We need the body that turns a 38-430 glass bottle neck into a GL45 neck, 20,000 a year, at low cost. Take the glass rim as datum.

- **Bottle:** rim flat from 30 to 34 mm diameter, shoulder 24 mm below it. Right-hand thread, 36.88 to 37.49 mm over the ridge, root 35.10 mm at most, pitch 4.23 mm.
- **Cap:** its flat liner seats at most 5 mm above the datum, bearing from 30 to 40 mm diameter. It screws onto a right-hand GL45 round neck thread, major 44.3 to 45.0 mm, minor 41.6 to 42.3 mm, pitch 4 mm, 24 mm clear below the liner.

Tubes need a 23 mm opening. Fingers close it on the bottle to 3 N·m with no more than 125 N, and it must seal on the glass. A dispenser pushes down with 60 N. It meets water, alcohols and dilute bleach, and is autoclaved loose at 121 °C. Keep within 65 mm across.

The 5 mm rise rules out stacked threads, so one sits inside the other. A 42 mm outer root and a 37.8 mm groove floor leave 2.1 mm of wall.

Polypropylene stands the steam and the chemicals, and moulds cheaply. The core unscrews, because stripping it would stretch the socket 6.8%. The inner groove therefore keeps one pitch and fades out below the seat.

A V bead, 1 mm high on a 32 mm circle, seals on the middle of the glass land without a gasket. The lip behind it is 2.5 mm thick, so the cap seats 3.5 mm above the rim. The hole is 26 mm.

The inner crest of 35.4 mm clears the largest neck root by 0.3 mm on the diameter.

The 3 mm flange ends 0.5 mm above the shoulder. At 55 mm across it needs 3000 / 27.5 = 109 N from the fingers. Its 128 flutes give grip, and hold the piece still while the core unscrews. A 1 mm recess underneath keeps its wall near the sleeve's.

The part in CadQuery (millimetres):

```python
"""Adapter, upright. z = 0 is the flange's foot; the glass rim meets the bead at z = 23.5. bore_d: across the crests of the inner thread."""

from math import radians, tan
import cadquery as cq

NECK_H, FLANGE_H = 24, 3  # a GL45 neck is 24 clear from rim to shoulder
HEIGHT = NECK_H + FLANGE_H
DRAFT = 1  # degrees
CORNER_R = 0.5  # thread roots and other inside corners
FLANK = 30  # degrees, both threads and the bead; many 38-430 caps have a buttress instead
SUNK = 0.02  # a thread's foot lies this far behind the face that it starts from
RUN_OUT_OFFSET, RUN_OUT_ANGLE = 1.6, 85  # the threads fade on an eccentric helix of the same lead
LIP_T, LIP_ROUND, HOLE_D = 2, 0.8, 26
SEAT_D, SEAT_T = 29, 2.5  # thicker outside this circle, where tightening bends it
BEAD_D, BEAD_H, BEAD_R = 32, 1, 0.3  # 23.5 above the flange's foot, so it seals first on a 38-430 neck of 24
LIP_Z, SEAT_Z = HEIGHT - LIP_T, HEIGHT - SEAT_T
GL45_D, GL45_ROOT_D, GL45_PITCH, GL45_CREST_R = 44.7, 42, 4, 1
GL45_TOP_Z, GL45_TURNS = 21.4, 4  # from the collar down to the flange
GL45_TOP_ANGLE = 110  # where the full ridge ends
CAP38_D, CAP38_BORE_D, CAP38_PITCH = 37.8, 35.4, 4.23  # runs freely on the largest 38-430 neck
CAP38_GROOVE_W, CAP38_CREST_R = 2.4, 0.3  # the groove's width at its floor
CAP38_TOP_Z, CAP38_TOP_ANGLE, CAP38_TURNS = 21.8, 200, 5  # from under the seat down through the mouth
MOUTH_D = 41.5  # 45 degree lead-in for the bottle's neck
FLANGE_D, FLANGE_ROUND = 55, 0.4
RECESS_D, RECESS_H = 51, 1
FLUTES, FLUTE_R, FLUTE_DEPTH, FLUTE_H = 128, 0.45, 0.3, 2.4


def rounded(points, rounds):
    """A polygon with some corners rounded. rounds: pairs of a corner and its radius."""
    sketch = cq.Sketch().polygon([*points, points[0]])
    for corner, radius in rounds:
        sketch = sketch.vertices(cq.selectors.NearestToPointSelector(corner)).fillet(radius).reset()
    return sketch


def thread(foot_d, tip_d, pitch, turns, foot_r, tip_r, tip_w=0):
    """Full turns from z = 0 down, with a run-out at each end. The tip is one arc, or tip_w wide with round corners."""
    foot, back, toe = foot_d / 2 - SUNK, foot_d / 2 - CORNER_R, pitch / 2 - SUNK
    tip = tip_d / 2 if tip_w else tip_d / 2 + tip_r
    half = tip_w / 2 + (tip - foot) * tan(radians(FLANK))
    corners = [(tip, -tip_w / 2), (tip, tip_w / 2)] if tip_w else [(tip, 0)]
    fade = cq.Wire.makeHelix(
        pitch, pitch * RUN_OUT_ANGLE / 360, foot - RUN_OUT_OFFSET, center=cq.Vector(RUN_OUT_OFFSET, 0, 0)
    )
    section = rounded(
        [(back, -toe), (foot, -toe), (foot, -half), *corners, (foot, half), (foot, toe), (back, toe)],
        [(corner, tip_r) for corner in corners] + [((foot, z), foot_r) for z in (-half, half)],
    )
    profile = cq.Workplane("XZ").placeSketch(section)
    turn = profile.sweep(cq.Wire.makeHelix(pitch, pitch, foot), isFrenet=True)
    run_out = profile.sweep(fade, isFrenet=True)
    helix = run_out
    for k in range(turns):
        helix = helix.union(turn.translate((0, 0, -(k + 1) * pitch)))
    return helix.union(run_out.rotate((0, 0, 0), (1, 0, 0), 180).translate((0, 0, -turns * pitch)))


bore_d = CAP38_BORE_D

hole, bore, root, mouth = HOLE_D / 2, bore_d / 2, GL45_ROOT_D / 2, MOUTH_D / 2
rim, recess, slope = FLANGE_D / 2, RECESS_D / 2, tan(radians(DRAFT))
bead_half = (BEAD_H + BEAD_R) * tan(radians(FLANK))
bead = [(BEAD_D / 2 - bead_half, SEAT_Z), (BEAD_D / 2, SEAT_Z - BEAD_H - BEAD_R), (BEAD_D / 2 + bead_half, SEAT_Z)]
ridge = thread(GL45_ROOT_D, GL45_D, GL45_PITCH, GL45_TURNS, CORNER_R, GL45_CREST_R)

groove = thread(bore_d, CAP38_D, CAP38_PITCH, CAP38_TURNS, CAP38_CREST_R, CORNER_R, CAP38_GROOVE_W).cut(
    cq.Workplane().cylinder(2 * HEIGHT, bore - CORNER_R / 2)  # keeps the run-out clear of the bead
)

flute = (
    cq.Workplane("XZ")
    .moveTo(0, -FLUTE_H)
    .lineTo(FLUTE_R + FLUTE_H * slope, -FLUTE_H)
    .lineTo(FLUTE_R, 0)
    .threePointArc((FLUTE_R * 0.6, FLUTE_R * 0.8), (0, FLUTE_R))
    .close()
    .revolve()
)

# Flange, sleeve with its lead-in, and lip with its sealing bead
inside = [(root, FLANGE_H), (recess, RECESS_H), (bore, SEAT_Z), bead[0], bead[2]]
wall = rounded(
    [
        (recess, 0), (rim - FLANGE_H * slope, 0), (rim, FLANGE_H - (rim - root) * slope), (root, FLANGE_H),
        (root, HEIGHT), (hole + LIP_T * slope, HEIGHT), (hole, LIP_Z), (SEAT_D / 2, SEAT_Z), *bead,
        (bore, SEAT_Z), (bore, RECESS_H + mouth - bore), (mouth, RECESS_H), (recess - RECESS_H * slope, RECESS_H),
    ],
    [(corner, CORNER_R) for corner in inside]
    + [((root, HEIGHT), LIP_ROUND), ((rim, FLANGE_H), FLANGE_ROUND), (bead[1], BEAD_R)],
)
adapter = cq.Workplane("XZ").placeSketch(wall).revolve()

# Outer thread
adapter = adapter.union(ridge.rotate((0, 0, 0), (0, 0, 1), GL45_TOP_ANGLE).translate((0, 0, GL45_TOP_Z)))

# Inner thread: its groove fades below the seat's corner, so the core that forms it can unscrew
adapter = adapter.cut(groove.rotate((0, 0, 0), (0, 0, 1), CAP38_TOP_ANGLE).translate((0, 0, CAP38_TOP_Z)))

# Grip flutes, round at the top, widening by the draft and open below
flutes = (
    cq.Workplane("XY", origin=(0, 0, FLUTE_H - FLUTE_R))
    .polarArray(rim + FLUTE_R - FLUTE_DEPTH, 0, 360, FLUTES)
    .eachpoint(lambda loc: flute.val().moved(loc), useLocalCoordinates=True)
)
adapter = adapter.cut(flutes)

result = adapter
```
